Datum: fan axis; z = 0 at the outlet face, inlet at z = 28 mm.
- Job: air duct, motor mount and mounting body of an axial fan; it also straightens the outlet air.
- Host: 40 × 40 × 28; M3 screws on a 32 square, either face.
- Impeller: five blades, radius 18.4, z 10 to 27.2; hub rim radius 11.7 at z 8; 6,000 rpm, counter-clockwise seen from the inlet.
- Brass bearing tube, held for good: knurled Ø7.4 from z 3, with a Ø6.6 groove at z 5.2 to 6.
- Ø4 clip, slid sideways onto the shaft at z 2.1 from the outlet.
- Circuit board Ø21.8 with a Ø9.8 bore, z 5.2 to 6; Ø2.1 notch at radius 11.2, −135°.
- Four wire pads, pitch 1.8, radius 7.5, −65°, soldered from the outlet.
- Four 0.9 wires leave by the side near −57°, tug-proof, and can turn to either face.
- Label Ø21 × 0.1, below the face.
- Torque 0.5 N mm; −10 to 70 °C; V-0.
- 200,000 a year.

One piece has to be duct, bracket and cable clamp, so I mould it in PBT-GF30 V0 over the brass tube. The plastic fills the tube's groove, which stops it sliding, and its knurl, which stops it turning.

The bore is 18.95 mm in radius at the outlet and 19.2 mm at the flare, which leaves the blades 0.66 to 0.8 mm behind the flare. Seven curved vanes carry the motor base. Seven against five blades means no two blades pass a vane together, and the vanes don't overlap, so the tool parts along the axis.

Corner posts 5.7 mm wide join the flanges and take the screws' clamping. The recesses between them need four side slides.

The base is a cup with walls 1.0 to 1.2 mm thick and a key for the board's notch. A 4.2 × 7.2 mm hatch opens on the pads, and a long pocket lets the clip slide in. A comb with 0.75 mm gaps pinches each wire. The rear flange's slot has a 0.7 mm throat that keeps the wires in; the front one, at 1.2 mm, lets them pass freely.

CAD program (CadQuery, mm):

```python
"""Frame."""

from math import cos, radians, sin, sqrt, tan
import cadquery as cq

SIZE, DEPTH, CORNER_R, FLANGE = 40, 28, 5, 3.8
HOLE_PITCH, HOLE_D, RING_D, RING_DEPTH = 32, 3.5, 4.8, 0.2
BARREL_R, POST_W, SEAM, EDGE = 20.6, 5.7, 0.2, 0.2
BORE_R, FLARE_R, FLARE_FLAT, FLARE_DEPTH, LAND_R = 18.95, 20.2, 19.3, 3.5, 2.7
SLOT_ANGLE, SLOT_L, SLOT_W, THROAT_W, THROAT_FLARE, LIP_R = -57.5, 4.1, 1.2, 1.2, 20, 0.2
SLOT_R = BARREL_R + 0.05 + SLOT_W / 2
DRAFT = 0.6
SLOPE = tan(radians(DRAFT))
VANES, VANE_WRAP, VANE_ANGLE = 7, 27, -54
VANE_H, VANE_T, VANE_BOW, SHUT_OFF = 7, 1.2, 0.9, 0.6
BASE_R, BASE_H, WALL = 12.4, 7.3, 1.2  # motor base
BOSS_R, BOSS_H = 4.6, 7  # round the bearing tube
POCKET_R, POCKET_L, POCKET_H = 3.3, 5, 3  # room for the clip and its applicator
LABEL_D = 21
RECESS = 0.3
MOTOR_ANGLE, HATCH_X, HATCH_L, HATCH_W = -65, 5.4, 4.2, 7.2  # the lead is soldered through a hatch under the label
COMB_GAP, FUNNEL_W, FUNNEL_H, NOTCH_W, NOTCH_H = 0.75, 1.2, 0.7, 4.5, 1.8  # a comb in the base's rim pinches each wire
REAR_THROAT_W = 0.7  # under a wire's thickness, so that the lead stays in its slot
KEY_D, KEY_ANGLE = 1.8, -70  # sets the board's angle
HUB_Z = 8  # rear rim
BEARING_W = 2.5
FRONT_BEARING_Z = 16
TUBE_D = 6.6
FOOT_D = 7.4
TUBE_CHAMFER = 0.2
LOCK_Z = 5.2
LOCK_W = 0.8
LOCK_D = 6.6
TUBE_TOP = FRONT_BEARING_Z + BEARING_W
MAGNET_H = 9
SHEETS = 12
SHEET_T = 0.5
STACK_H = SHEETS * SHEET_T
STACK_Z = HUB_Z + (MAGNET_H - STACK_H) / 2
BOARD_T = 0.8
BOARD_Z = 5.2
PAD_X = 7.5
PAD_PITCH = 1.8
WAYS = 4
Z_AXIS = (0, 0, 0), (0, 0, 1)


def turned(*points):
    """The solid of revolution of an outline of (radius, z)."""
    return cq.Workplane("XZ").polyline(points).close().revolve(360, (0, 0, 0), (0, 1, 0))


def frame_blank():
    """The frame's outside: two flanges, the barrel and four corner posts."""
    apex = POST_W / sqrt(2)
    recess = (
        cq.Workplane(origin=(0, 0, FLANGE))
        .polyline([(apex, 0), (apex + SIZE, -SIZE), (apex + SIZE, SIZE)]).close()
        .extrude(DEPTH - 2 * FLANGE)
        .cut(cq.Workplane().circle(BARREL_R).extrude(DEPTH))
        .intersect(
            cq.Workplane("YZ", origin=(SIZE / 2, 0, DEPTH / 2))
            .rect(SIZE, DEPTH - 2 * FLANGE)
            .extrude(-SIZE / 4, taper=1)
        )
    )
    blank = (
        cq.Workplane(origin=(0, 0, FLANGE))
        .rect(SIZE, SIZE)
        .extrude(DEPTH - FLANGE)
        .edges("|Z").fillet(CORNER_R)
        .faces(">Z").edges().chamfer(EDGE)
    )
    for i in range(4):
        blank = blank.cut(recess.rotate(*Z_AXIS, 90 * i))
    rear = (
        cq.Workplane(origin=(0, 0, FLANGE))
        .placeSketch(cq.Sketch().rect(SIZE, SIZE).vertices().fillet(CORNER_R - SEAM))
        .extrude(-FLANGE, taper=DRAFT)
    )
    return blank.union(rear)


def vanes(lee=False):
    """The outlet vanes, which meet the swirl and turn it toward the axis; with lee, the rooms behind them."""
    sections = []
    for r in (BASE_R - 2 * WALL, BARREL_R):
        half = r * tan(radians(VANE_WRAP / 2))
        nose, tail = (-half, VANE_H - VANE_T), (half - VANE_T, 0)
        section = cq.Workplane("YZ", origin=(r, 0, 0)).moveTo(*nose)
        if lee:
            section = (
                section.sagittaArc((half - VANE_T / 2, 0), VANE_BOW * 1.3)
                .lineTo(-half - SHUT_OFF, 0)
            )
        else:
            section = (
                section.sagittaArc(tail, VANE_BOW)
                .lineTo(half, 0)
                .sagittaArc((-half, VANE_H), -VANE_BOW * 1.1)
            )
        sections.append(section.close().val())
    vane = cq.Workplane(obj=cq.Solid.makeLoft(sections, True)).intersect(
        turned((BASE_R - WALL / 2, -1), (BORE_R + 0.5, -1), (BORE_R + 0.5, DEPTH), (BASE_R - WALL / 2, DEPTH))
    )
    return (
        cq.Workplane()
        .polarArray(0, VANE_ANGLE, 360, VANES)
        .eachpoint(lambda loc: vane.val().moved(loc))
    )


def wire_way():
    """Open to the rear: the hatch under the board's pads, the comb with its funnels, and the notch from the bore to the cable slot."""
    hatch = (
        cq.Workplane()
        .center(HATCH_X + HATCH_L / 2, 0)
        .rect(HATCH_L, HATCH_W)
        .extrude(NOTCH_H, taper=3)
    )
    notch_l = SLOT_R - BORE_R + 0.5
    notch = (
        cq.Workplane()
        .center(BORE_R - 0.5 + notch_l / 2, 0)
        .rect(notch_l, NOTCH_W)
        .extrude(NOTCH_H, taper=3)
    )
    side = [(FUNNEL_W / 2, 0), (COMB_GAP / 2, FUNNEL_H), (COMB_GAP / 2, NOTCH_H)]
    gap = (
        cq.Workplane("YZ", origin=(PAD_X, 0, 0))
        .polyline(side + [(-y, z) for y, z in reversed(side)]).close()
        .extrude(BASE_R + 0.1 - PAD_X)
    )
    comb = cq.Workplane().rarray(1, PAD_PITCH, 1, WAYS).eachpoint(lambda loc: gap.val().moved(loc))
    return hatch.union(comb).rotate(*Z_AXIS, MOTOR_ANGLE).union(notch.rotate(*Z_AXIS, SLOT_ANGLE))


def clip_pocket(wall=0):
    """The room behind the rear bearing, drawn out on the side away from the lead; with wall, its outside."""
    width = 2 * (POCKET_R + wall)
    return (
        cq.Workplane(origin=(0, 0, RECESS))
        .center(-POCKET_L / 2, 0)
        .slot2D(POCKET_L + width, width)
        .extrude(POCKET_H - RECESS + wall, taper=2)
        .rotate(*Z_AXIS, MOTOR_ANGLE)
    )


def cable_slot(z, height, throat):
    """The T in a flange; its throat opens outward like a funnel."""
    lip = throat - THROAT_W
    inner, outer, end = SLOT_R - SLOT_W / 2, SLOT_R + SLOT_W / 2, SLOT_L / 2
    r = SLOT_W / 2 - 0.05
    flare = radians(THROAT_FLARE)
    trim = LIP_R / tan((radians(90) - flare) / 2)
    return (
        cq.Workplane(origin=(0, 0, z))
        .moveTo(outer + 3, lip)
        .lineTo(outer + LIP_R, lip)
        .tangentArcPoint((outer, lip + LIP_R), relative=False)
        .lineTo(outer, end - r)
        .tangentArcPoint((outer - r, end), relative=False)
        .lineTo(inner + r, end)
        .tangentArcPoint((inner, end - r), relative=False)
        .lineTo(inner, r - end)
        .tangentArcPoint((inner + r, -end), relative=False)
        .lineTo(outer - r, -end)
        .tangentArcPoint((outer, r - end), relative=False)
        .lineTo(outer, -THROAT_W - trim)
        .tangentArcPoint((outer + trim * cos(flare), -THROAT_W - trim * sin(flare)), relative=False)
        .lineTo(outer + 3, -THROAT_W - 3 * tan(flare))
        .close()
        .extrude(height, taper=-DRAFT)
        .rotate(*Z_AXIS, SLOT_ANGLE)
    )


def make_frame():
    flare_z = DEPTH - FLARE_DEPTH
    throat_r, floor, cup_r = BORE_R + flare_z * SLOPE, RECESS + WALL, BASE_R - WALL
    flare = (
        turned((0, flare_z), (throat_r, flare_z), (FLARE_R, DEPTH), (0, DEPTH))
        .intersect(
            cq.Workplane(origin=(0, 0, DEPTH))
            .rect(2 * FLARE_FLAT, 2 * FLARE_FLAT)
            .extrude(-FLARE_DEPTH, taper=DRAFT)
        )
        .cut(cq.Workplane().rarray(HOLE_PITCH, HOLE_PITCH, 2, 2).circle(LAND_R).extrude(DEPTH))
    )
    lee = turned(
        (BASE_R - 0.2, 0), (BORE_R + 0.2, 0), (BORE_R + 0.2 - VANE_H * SLOPE, VANE_H), (BASE_R - 0.2 + VANE_H * SLOPE, VANE_H)
    ).intersect(vanes(lee=True))

    # air passage, inlet flare and vanes
    passage = turned(
        (BASE_R, 0), (BORE_R, 0), (throat_r, flare_z), (0, flare_z), (0, BOSS_H), (BOSS_R, BOSS_H),
        (BOSS_R + 0.1, floor), (cup_r, floor), (cup_r + 0.1, BASE_H), (BASE_R - BASE_H * SLOPE, BASE_H),
    )
    frame = frame_blank().cut(passage).cut(flare).cut(lee).union(vanes())

    # label recess, clip pocket, bearing tube, and the board's key
    label = turned((0, 0), (LABEL_D / 2 + 0.3, 0), (LABEL_D / 2 + 0.2, RECESS), (0, RECESS))
    key = (
        turned((0, floor), (KEY_D / 2 + 0.05, floor), (KEY_D / 2 - 0.05, BOARD_Z + BOARD_T), (0, BOARD_Z + BOARD_T))
        .translate((cup_r, 0, 0))
        .rotate(*Z_AXIS, MOTOR_ANGLE + KEY_ANGLE)
    )
    frame = frame.union(clip_pocket(WALL)).cut(label).cut(clip_pocket()).cut(tube_blank()).union(key)

    # screw holes with their ejector rings
    mouth = HOLE_D / 2 + DEPTH / 2 * SLOPE - 0.05
    hole = turned(
        (0, 0), (mouth, 0), (HOLE_D / 2 - 0.05, DEPTH / 2), (mouth, DEPTH - RING_DEPTH), (RING_D / 2, DEPTH - RING_DEPTH),
        (RING_D / 2, DEPTH), (0, DEPTH),
    )
    frame = frame.cut(
        cq.Workplane()
        .rarray(HOLE_PITCH, HOLE_PITCH, 2, 2)
        .eachpoint(lambda loc: hole.val().moved(loc))
    )

    # cable slots in both flanges, and the wires' way to the rear one
    for z, way, throat in ((FLANGE + 0.2, -1, REAR_THROAT_W), (DEPTH - FLANGE - 0.2, 1, THROAT_W)):
        frame = frame.cut(cable_slot(z, way * (FLANGE + 0.2), throat))
    return frame.cut(wire_way())


def tube_blank():
    """The tube's outside: a knurled foot with a locking groove, and the stator's seat."""
    foot, c = FOOT_D / 2, TUBE_CHAMFER
    return turned(
        (0, POCKET_H), (foot, POCKET_H), (foot, LOCK_Z), (LOCK_D / 2, LOCK_Z), (LOCK_D / 2, LOCK_Z + LOCK_W), (foot, LOCK_Z + LOCK_W),
        (foot, STACK_Z), (TUBE_D / 2, STACK_Z), (TUBE_D / 2, TUBE_TOP - c), (TUBE_D / 2 - c, TUBE_TOP), (0, TUBE_TOP),
    )


result = make_frame()
```
